In a 125:1 cycloidal reducer, two discs roll inside a ring of needles; one design serves both, turned over about Y. Heights run from the face towards the other disc, positions from the disc's centre.

- Needles: 126 of 2.5 mm, or up to 0.010 mm thinner to suit the discs, on a 147 mm circle, one on +X. The disc's centre orbits at 0.45 mm and is drawn displaced to +X.
- Bearing: 11 × 11 rollers round a 50 mm eccentric.
- Flange face at 13.1, with a pocket to 23.3 for the coupler. Beside the coupler's Y arms the pocket is 59 mm wide, within a 140 mm circle round the flange's centre.
- Coupler: from 13.15 to 23.15. Its two Y arms carry 5 mm rollers on flanks 28 mm apart, 36.4 to 61.6 from the centre. The disc must guide them.
- Posts to clear: 24 mm on a 110 circle at 40°, tapering to 11 mm on 120 at 25°, mirrored about both axes.
- Grease passages: 8 mm at Y ±53.
- The fitter must see the disc's phase.
- 445 N m, 2,225 in an emergency.
- 4,000 a year.

The teeth are an epitrochoid set back by the needle's radius and 0.002 mm, with a root on +X, so the disc also meshes when turned over.

Bearing steel 100Cr6 suits teeth and roller bore alike. The disc is forged with its lugs, turned, and milled to its finished flank. Only a skin is hardened, so the cold core keeps growth small, and thinner needles take up what there is; bore and guides are then ground true to the teeth.

Four lugs stand 9.8 mm high with their inner faces 38 mm apart: the 28 mm arm and two 5 mm rollers. In an emergency each loaded lug takes 2,225 / (2 × 0.049) = 22.7 kN. At 8.5 × 26 mm it bends at about 360 MPa.

The lugs' foot radius is 0.3 mm at most, to clear the rollers. A roller that lies on the disc has its full 5 mm from 0.3 mm up, above its chamfered edge; there a 0.5 mm foot radius would still stand 0.04 mm proud, and the rollers have at most 0.001 mm of play.

The windows leave 1 mm round the posts, 0.55 mm at full orbit. The rim outside them is 3.8 mm thick, and this is the disc's weakest place. A 4 mm hole on +X shows the phase.

The model, in CadQuery:

```python
"""Disc."""

import math
import cadquery as cq

LEAD_IN = 0.5
ROLLER_LEAD_IN = 0.8  # on each edge that is lowered over loose rollers
TEETH = 125
NEEDLES = TEETH + 1
NEEDLE_PCD = 147
NEEDLE_D = 2.5
ECCENTRICITY = 0.45
TOOTH_RELIEF = 0.002  # between the finished flank and its needle
MESH_LEAD_IN = 0.3  # on the teeth's ends
FLANK_POINTS = 24  # a tooth
DISC_T = 13
INNER_PCD = 106
GREASE_D = 8
POST_PCD, POST_ANGLE = 110, 40
POST_D = 24
POST_NOSE_D = 11
POST_ROOM = 1
DOWEL_PCD, DOWEL_ANGLE = 120, 25
ARM_W = 28  # between the roller tracks
CROSS_ROLLER_D = 5
GUIDE_W = ARM_W + 2 * CROSS_ROLLER_D  # ground within 0.005, as the arms are; the rollers' gauge leaves 0 to 0.001 of play
LUG_T, LUG_H = 8.5, 9.8
LUG_FROM, LUG_TO = 36, 62
LUG_R = 2
FLOOR_R = 0.3  # at the foot of the lugs; at most the chamfer on the rollers' edges
PHASE_HOLE_D, PHASE_HOLE_AT = 4, 60
ECCENTRIC_PLAY = 0.002
ECCENTRIC_D = 50 - ECCENTRIC_PLAY
ECCENTRIC_ROLLER_D = 11
ECCENTRIC_PCD = ECCENTRIC_D + ECCENTRIC_PLAY + ECCENTRIC_ROLLER_D
DISC_BORE_D = ECCENTRIC_PCD + ECCENTRIC_ROLLER_D


def polar(pcd, angle):
    return pcd / 2 * math.cos(math.radians(angle)), pcd / 2 * math.sin(math.radians(angle))


def spaced(pcd, count, start=0):
    return [polar(pcd, start + 360 * k / count) for k in range(count)]


def mirrored(pcd, angles):
    return [polar(pcd, a) for a in sorted({b % 360 for a in angles for b in (a, 180 - a, 180 + a, -a)})]


GREASE_HOLES = spaced(INNER_PCD, 2, 90)
POSTS = mirrored(POST_PCD, [POST_ANGLE])
DOWELS = mirrored(DOWEL_PCD, [DOWEL_ANGLE])


def half_section(*corners):
    """A profile of (diameter, height) corners, to be revolved about Z."""
    return cq.Workplane("XZ").polyline([(d / 2, z) for d, z in corners]).close()


def tooth_point(t, offset=0):
    """The disc's flank, t teeth on from the root on +X: an epitrochoid set back by the needle."""
    a, r = 2 * math.pi * t / TEETH, NEEDLE_PCD / 2
    x, y = r * math.cos(a) - ECCENTRICITY * math.cos(NEEDLES * a), r * math.sin(a) - ECCENTRICITY * math.sin(NEEDLES * a)
    nx = r * math.cos(a) - ECCENTRICITY * NEEDLES * math.cos(NEEDLES * a)
    ny = r * math.sin(a) - ECCENTRICITY * NEEDLES * math.sin(NEEDLES * a)
    back = (NEEDLE_D / 2 + TOOTH_RELIEF - offset) / math.hypot(nx, ny)
    return x - back * nx, y - back * ny


def tooth_outline(offset=0):
    """All the teeth, each one curve from root to root, whose points lie closer where the flank bends."""
    tooth = cq.Edge.makeSpline(
        [cq.Vector(*tooth_point((1 - math.cos(math.pi * k / FLANK_POINTS)) / 2, offset)) for k in range(FLANK_POINTS + 1)]
    )
    return cq.Wire.assembleEdges(
        [tooth.rotate(cq.Vector(0, 0, 0), cq.Vector(0, 0, 1), 360 * k / TEETH) for k in range(TEETH)]
    )


def post_outlines(grow=0):
    """The four pear-shaped posts, each round its bolt and its dowel."""
    big, small = POST_D / 2 + grow, POST_NOSE_D / 2 + grow
    posts = cq.Workplane("XY")
    for bolt, dowel in zip(POSTS, DOWELS):
        dx, dy = dowel[0] - bolt[0], dowel[1] - bolt[1]
        way = math.degrees(math.atan2(dy, dx))
        spread = math.degrees(math.acos((big - small) / math.hypot(dx, dy)))

        def rim(centre, radius, angle):
            x, y = polar(2 * radius, angle)
            return centre[0] + x, centre[1] + y

        posts = (
            posts.moveTo(*rim(bolt, big, way + spread))
            .threePointArc(rim(bolt, big, way + 180), rim(bolt, big, way - spread))
            .lineTo(*rim(dowel, small, way - spread))
            .threePointArc(rim(dowel, small, way), rim(dowel, small, way + spread))
            .close()
        )
    return posts


def at_lug_foot(edge):
    c = edge.Center()
    return (
        abs(c.z - DISC_T) < 0.01
        and GUIDE_W / 2 - 0.01 < abs(c.x) < GUIDE_W / 2 + LUG_T + 0.01
        and LUG_FROM - 0.01 < abs(c.y) < LUG_TO + 0.01
    )


ends, flanks = tooth_outline(-MESH_LEAD_IN), tooth_outline()
toothed = cq.Solid.makeLoft(
    [
        ends,
        flanks.translate(cq.Vector(0, 0, MESH_LEAD_IN)),
        flanks.translate(cq.Vector(0, 0, DISC_T - MESH_LEAD_IN)),
        ends.translate(cq.Vector(0, 0, DISC_T)),
    ],
    True,
)

grease_holes = cq.Workplane("XY").pushPoints(GREASE_HOLES).circle(GREASE_D / 2).extrude(DISC_T)
phase_hole = cq.Workplane("XY").center(PHASE_HOLE_AT, 0).circle(PHASE_HOLE_D / 2).extrude(DISC_T)
bore = half_section(
    (0, 0), (DISC_BORE_D + 2 * LEAD_IN, 0), (DISC_BORE_D, LEAD_IN), (DISC_BORE_D, DISC_T - LEAD_IN),
    (DISC_BORE_D + 2 * LEAD_IN, DISC_T), (0, DISC_T),
).revolve(360, (0, 0, 0), (0, 1, 0))

# The disc's four guide lugs.
lugs = (
    cq.Workplane("XY", origin=(0, 0, DISC_T))
    .rarray(GUIDE_W + LUG_T, LUG_FROM + LUG_TO, 2, 2)
    .rect(LUG_T, LUG_TO - LUG_FROM)
    .extrude(LUG_H)
    .edges("|Z")
    .fillet(LUG_R)
)

disc = (
    cq.Workplane(obj=toothed)
    .cut(post_outlines(POST_ROOM).extrude(DISC_T))
    .cut(grease_holes)
    .cut(phase_hole)
    .cut(bore)
    .union(lugs)
)
disc = disc.edges().filter(at_lug_foot).fillet(FLOOR_R)
disc = disc.faces(">Z").edges().chamfer(ROLLER_LEAD_IN)

result = disc
```
